We need a plate on which tissue specimens freeze while another is being cut. It is glued to a thin shelf in a chamber at -30 °C, and a refrigerant tube runs under that shelf.

Each specimen sits on a metal holder: a disc 22 mm across and 8 mm high, with a stem 10 mm in diameter and 14 mm long below it. Specimens are up to 20 mm across and 5 mm high. At least eight holders must stand on the plate at once, and users pick them out with their fingers.

A frost cover drops over plate and holders and rests on the same shelf. Inside it measures 142 x 78 mm and 33 mm high, with 5 mm corner radii. The plate is thawed and wiped with 70% ethanol. We build 150 machines a year, with one plate in each.

Heat has to leave each holder through its disc and pass down to the shelf, so I want a solid, conductive block with a flat top. It is milled from 6061 aluminium, tumbled and anodised.

The block is 140 x 76 x 19 mm, which leaves the cover 1 mm on every side. The 14 mm stems end 5 mm above the shelf, so every disc seats on the top face. Disc and plate together stand 27 mm high, and a 5 mm specimen still clears the cover.

At about 0.5 kg the plate stores 0.5 x 900 = 450 J/K. A 1.6 g specimen gives up 1.6 x 334 = 530 J as it freezes, and 1.6 x (20 x 4.2 + 30 x 2.1) = 240 J as it cools from 20 °C to -30 °C. Its 11 g aluminium holder, if it comes in as warm, gives up 11 x 0.9 x 50 = 500 J. Together that is 1270 J, which warms the plate by 2.8 K.

Nine 10.3 mm holes go straight through, three by three. Across the plate they are 24 mm apart, leaving 2 mm between discs. Along it they are 45 mm apart, which leaves 23 mm for fingertips.

The model, in FreeCAD:

```python
"""Freezer plate. The refrigerant passes under its shelf."""

import FreeCAD as App
import Part
from FreeCAD import Vector

FREEZER = (140, 76, 19)
FREEZER_PITCH = (45, 24)
STEM_D = 10

length, width, height = FREEZER
plate = Part.makeBox(length, width, height, Vector(-length / 2, -width / 2, 0))
corners = [e for e in plate.Edges if abs(e.CenterOfMass.z - height / 2) < 1e-6]
plate = plate.makeFillet(5, corners)

holes = [
    Part.makeCylinder((STEM_D + 0.3) / 2, height + 2, Vector(i * FREEZER_PITCH[0], j * FREEZER_PITCH[1], -1))
    for i in (-1, 0, 1)
    for j in (-1, 0, 1)
]

result = plate.cut(holes)
Part.show(result)
```
